- Product: a drone propeller with two folding blades. A hub holds each blade's pivot bolt from below; this piece must hold it from above.
- Seat: the hub's boss, flat and 28 mm across, square to the shaft. Four M3 screws pass through on a 20 mm circle. A 10 mm hole runs up the shaft's axis.
- Pivots: shoulder bolts, 5 mm, 27 mm either side of the shaft; heads 9 mm across. The bolts' holes lie between two of the M3 screws on each side.
- Under the piece lies a low-friction washer, 10 mm across, on each blade root. Its face is level with the boss.
- Speed: 3,900 rpm. Each blade weighs 30 g, with its mass about 130 mm from the shaft.
- Play at the pivots must be small, for balance.
- Outdoors, 200 a year.

At 3,900 rpm a blade pulls with 0.03 x 408² x 0.13 = 650 N. With a hold above and below, the bolt is in double shear and this plate takes half, 325 N.

Boss and washers are level, so a flat plate does it. I cut it by laser from 2.5 mm 6061 and anodise it. Round each pivot the end is 18 mm wide. Beside the 5 mm hole that leaves 13 x 2.5 mm, which sees 10 MPa; the bolt presses on the hole with 26 MPa. The ends also cover the washers fully.

The outline runs by straight tangents from the ends to a 29 mm middle, the same both ways round, so the plate is balanced by its shape. A laser-cut hole is too rough for a pivot, so the two 5 mm holes are drilled and reamed afterwards and lightly chamfered for the bolts.

CAD program (OpenSCAD, mm):

```openscad
// Hub plate.

$fn = 96;

PROP_PCD = 20;
PROP_PILOT = 10;
HUB_D = 29;
HUB_END = 9;
PIVOT_R = 27;
PIVOT_D = 5;
HUB_PLATE = 2.5;
CLEAR_3 = 3.4;
LEAD_IN = 0.3;
BOTH = [1, -1];
eps = 0.01;

// Chamfers the mouth of a bore that opens upwards at the origin.
module lead_in(d) {
    translate([0, 0, -LEAD_IN])
        cylinder(h = LEAD_IN + eps, r1 = d / 2, r2 = d / 2 + LEAD_IN + eps);
}

module hub_outline() {
    hull() {
        circle(d = HUB_D);
        for (s = BOTH)
            translate([0, s * PIVOT_R])
                circle(r = HUB_END);
    }
}

module hub_holes(height) {
    translate([0, 0, -eps]) {
        cylinder(h = height + 2 * eps, d = PROP_PILOT);
        for (a = [45, 135, 225, 315])
            rotate([0, 0, a])
                translate([PROP_PCD / 2, 0, 0])
                    cylinder(h = height + 2 * eps, d = CLEAR_3);
        for (s = BOTH)
            translate([0, s * PIVOT_R, 0])
                cylinder(h = height + 2 * eps, d = PIVOT_D);
    }
}

difference() {
    linear_extrude(height = HUB_PLATE)
        hub_outline();
    hub_holes(HUB_PLATE);
    for (s = BOTH)
        translate([0, s * PIVOT_R, HUB_PLATE])
            lead_in(PIVOT_D);
}
```
